The on-off control of a toy's transmitter needs a thumb piece, 100,000 a year.

Take z = 0 at the lowest point of the face's underside, z outward. The face has a slot 13.6 mm wide and 21.6 mm long, in a recess whose floor is at z 2.5. Below, a slide switch has a lever 3 mm wide and 4 mm long in the direction of travel. The lever ends at z −10 and stands 4 mm out of the switch body. It moves 4 mm, 2 mm each side of the slot's middle.

The piece drops in from behind, before the switch arrives on its board. It must carry the lever both ways, stay in the case, and never leave the slot open. Behind the face, 24 × 35 mm is free. Allow for 20 N of thumb pressure.

The thumb piece is one ABS moulding: grip, apron and stem.

The grip is 13 × 16 mm. With 2 mm of travel each way it still has 0.8 mm to spare at the slot's ends. Its top is at z 5, and five cross ribs, 0.7 mm high, stop the thumb slipping.

The apron, 16 × 27 mm and 1.2 mm thick, keeps the piece in the case. At either end of travel it still reaches 0.7 mm past the slot. It lies 0.3 mm below the face, so it slides freely.

A 6 × 7 mm stem reaches down and takes the lever in a 3.3 × 4.2 mm pocket, 2.6 mm deep. That leaves 0.1 mm of play each way along the travel, and 1.4 mm between stem and switch body. Above the pocket the stem is cored smaller than the lever, and this step rests on the lever's end. It carries 20 N at about 7 MPa. Coring also keeps the walls thin.

The model, in build123d:

```python
"""Power slider. The lowest point of the face's underside, the brief's z = 0, is at z = -2 here."""

from functools import cache
from build123d import *

DRAFT = 1
CASE_WALL = 2
KEY_FLOAT = 0.3
SLIDER = (13, 16)
SLIDER_TOP = 3
SLIDER_STEM, SLIDER_APRON, APRON_T = (6, 7), (16, 27), 1.2
MAIN_Z = -24
CUT = Mode.SUBTRACT


def corners(x, y):
    return [(-x, y), (x, y), (x, -y), (-x, -y)]


def outline(points, radius=0):
    """A sketch of a polygon, anticlockwise, with its corners rounded."""
    if sum(a[0] * b[1] - a[1] * b[0] for a, b in zip(points, [*points[1:], points[0]])) < 0:
        points = points[::-1]
    with BuildSketch() as sketch:
        Polygon(*points, align=None)
        if radius:
            fillet(sketch.vertices(), radius)
    return sketch.sketch


def oblong(x, y, wide, long, radius=0):
    """A sketch of a rectangle about (x, y)."""
    return outline([(x + u, y + v) for u, v in corners(wide / 2, long / 2)], radius)


def pad(sketch, start, end, draft=DRAFT, mode=Mode.ADD, at=(Location(),)):
    """Extrudes a sketch from z = start to z = end; it narrows on the way by draft."""
    up = 1 if end > start else -1
    faces = [(face if face.normal_at().Z * up > 0 else -face).moved(Pos(0, 0, start)) for face in sketch.faces()]
    solids = [extrude(face, amount=abs(end - start), taper=draft, mode=Mode.PRIVATE) for face in faces]
    add([solid.moved(place) for solid in solids for place in at], mode=mode)


def slab(profile, plane, width, mode=Mode.ADD):
    """Extrudes a polygon on a plane by half of width to each side."""
    extrude(plane * outline(profile).face(), amount=width / 2, both=True, mode=mode)


SWITCH_BODY, SWITCH_LEVER = (6.9, 12.7, 8), (3, 4, 4)
APRON_Z = -CASE_WALL - KEY_FLOAT


@cache
def make_power_slider():
    tip = MAIN_Z + SWITCH_BODY[2] + SWITCH_LEVER[2]
    with BuildPart() as slider:
        pad(oblong(0, 0, *SLIDER, 1.5), APRON_Z, SLIDER_TOP, 2)
        for k in range(-2, 3):
            slab([(2.6 * k - 0.9, SLIDER_TOP), (2.6 * k + 0.9, SLIDER_TOP), (2.6 * k + 0.3, SLIDER_TOP + 0.7), (2.6 * k - 0.3, SLIDER_TOP + 0.7)], Plane.YZ, SLIDER[0] - 3)
        # the apron keeps it under the face, and the stem takes the switch's lever
        pad(oblong(0, 0, *SLIDER_APRON, 1.5), APRON_Z, APRON_Z - APRON_T, 0)
        pad(oblong(0, 0, SLIDER[0] - 2.8, SLIDER[1] - 2.8, 0.6), APRON_Z - APRON_T, SLIDER_TOP - 1.4, mode=CUT)
        pad(oblong(0, 0, *SLIDER_STEM, 0.6), SLIDER_TOP - 1.4, tip - 2.6, 0.6)
        pad(oblong(0, 0, SWITCH_LEVER[0] + 0.3, SWITCH_LEVER[1] + 0.2), tip - 2.6, tip, 0, CUT)
        pad(oblong(0, 0, SWITCH_LEVER[0] - 0.1, SWITCH_LEVER[1] - 0.8), tip, SLIDER_TOP - 1.4, 0.6, CUT)
    return slider.part


result = make_power_slider()
```
